On the moving stage of a plate reader, a 28 mm square stepper motor turns the lead screw of the cross axis, and this part holds the motor; yearly need is 600. The motor's face has a pilot 22 mm across and 2 mm high and four M2.5 threads on a 23 mm square, and its axis lies 19 mm above the flat 6 mm aluminium plate that carries it. The screw pushes or pulls with up to 60 N, the arm that it drives comes within 20 mm of the motor's face, and a fixed ceiling lies 37 mm above the plate.

A simple angle holds the motor upright, so I bend it from 2 mm galvanised steel DX51D. Its upright is 32 mm wide and 35 mm high, which frames the motor and stays 2 mm below the ceiling.

The foot turns away from the motor, where a key can reach its two M3 screws from above. It is 18 mm long and so ends 2 mm short of the driven arm.

The push bends the foot most at its screws, where two 3.4 mm holes leave 25.2 mm of width: 60 x 19 / (25.2 x 2² / 6) = 68 MPa, about half of the 140 MPa at which this steel may yield.

The pilot's hole is 22.5 mm. The lower motor holes begin only 2 mm above the end of the bend, where bending would pull them oval, so holes are drilled after bending. The inner bend radius is 2 mm, one thickness.

CAD program (CadQuery, mm):

```python
"""X bracket."""

import cadquery as cq

CLEAR = {2.5: 2.9, 2.9: 3.4, 3: 3.4, 4: 4.5, 6: 6.6}  # clearance holes
SMALL = (28, 32, 23, 2.5, 3.5)  # NEMA 11: flange, length, screw square, thread, its depth
PILOT = 22
BRACKET_T = 2

motor, height, foot = SMALL, 19, 18  # motor, height of its axis, foot
width = motor[0] + 4
top = height + motor[0] / 2 + 2
bend = 2 * BRACKET_T
foot_holes = [(foot - 6, side * (motor[0] / 2 - 4)) for side in (-1, 1)]

# A strip along y, bent to an inner radius of one thickness
bracket = (
    cq.Workplane("XZ")
    .moveTo(foot, 0)
    .lineTo(bend, 0)
    .tangentArcPoint((0, bend), relative=False)
    .lineTo(0, top)
    .lineTo(BRACKET_T, top)
    .lineTo(BRACKET_T, bend)
    .tangentArcPoint((bend, BRACKET_T), relative=False)
    .lineTo(foot, BRACKET_T)
    .close()
    .extrude(width / 2, both=True)
)

motor_face = cq.Workplane("YZ", origin=(0, 0, height))
pilot_hole = motor_face.circle((PILOT + 0.5) / 2).extrude(BRACKET_T)
motor_holes = (
    motor_face.rarray(motor[2], motor[2], 2, 2)
    .circle(CLEAR[motor[3]] / 2)
    .extrude(BRACKET_T)
)
bracket_holes = (
    cq.Workplane("XY")
    .pushPoints(foot_holes)
    .circle(CLEAR[3] / 2)
    .extrude(BRACKET_T)
)

result = bracket.cut(pilot_hole).cut(motor_holes).cut(bracket_holes)
```
